- Gives a turning station's tailstock a true seat on a welded bed, in line with the drive at the other end.
- Datum: the tailstock's centre, on top of the bed; y along the bed.
- Below: two cross ties of 70 mm square tube, covering y −113 to −43 and y 37 to 107. Between them is open space.
- Above: the tailstock's foot, 350 by 212 mm and 10 mm thick, with four clear holes for M12 × 25 screws at x ±160, y ±25.
- Load: half of a 350 kg frame with its work, about 1.7 kN, and the tailstock's own weight.
- The tailstock is taken off whenever a frame is changed.
- 240 a year; the bed warps in welding.

A warped bed can't be a reference, so the seat has to be cut after welding. The pad is S235 plate, laser-cut a little thick, welded to both ties and then faced in the same set-up as the drive's seat. That brings the two ends into line without shims.

Finished, it is 15 mm thick. The screws reach 15 mm below the tailstock's foot, so they fill the thread and end flush. That is 1.25 times their diameter, enough for threads that are used again and again. At y ±25 they lie over the gap between the ties, where a tap can run through.

The outline repeats the foot's 350 by 212 mm. It laps the ties by 63 and 69 mm, so the weight goes straight down into them. The four holes are tapped after facing, square to the finished seat.

The model, in build123d:

```python
"""Tail pad."""

from types import SimpleNamespace as Sizes
from build123d import *

def corners(width, height):
    return [(i * width / 2, j * height / 2) for i in (-1, 1) for j in (-1, 1)]


COLUMN = Sizes(width=284, depth=200, thick=6, front=-1240, top=616, port=50, port_z=155, lead=10)
TAIL = Sizes(front=930, top=868, plate=15, hole=66, foot=10, pad=15, width=350, m=12)
TAIL_SCREWS = corners(320, 50)
ADD = Mode.ADD
CUT = Mode.SUBTRACT
XY, MIDDLE = Plane.XY, [(0, 0)]


def spots(plane, points):
    return [plane.location * Pos(x, y) for x, y in points]


def rod(plane, d, z0, z1, points=MIDDLE, mode=ADD):
    with Locations(*spots(plane.offset((z0 + z1) / 2), points)):
        Cylinder(d / 2, abs(z1 - z0), mode=mode)


def outline(points, radius=0):
    with BuildSketch(mode=Mode.PRIVATE) as shape:
        area = sum(a[0] * b[1] - b[0] * a[1] for a, b in zip(points, points[1:] + points[:1]))
        Polygon(*(points if area > 0 else points[::-1]), align=None)
        if radius:
            fillet(shape.vertices(), radius)
    return shape.sketch.face()


def oblong(width, height, radius=0, x=0, y=0):
    return outline([(x + i * width / 2, y + j * height / 2) for i, j in ((-1, -1), (1, -1), (1, 1), (-1, 1))], radius)


def prism(shape, z0, z1, plane=XY, mode=ADD, taper=0):
    """An outline at z0, drawn to z1."""
    face = plane.offset(z0) * (shape if (shape.normal_at().Z > 0) == (z1 > z0) else -shape)
    extrude(face, abs(z1 - z0), taper=taper, mode=mode)


TAIL_DEPTH = COLUMN.depth + 12
thick = TAIL.pad
hole = TAIL.m

with BuildPart() as plate:
    prism(oblong(TAIL.width, TAIL_DEPTH, 8), 0, thick)
    rod(XY, hole, 0, thick, TAIL_SCREWS, CUT)

result = plate.part
```
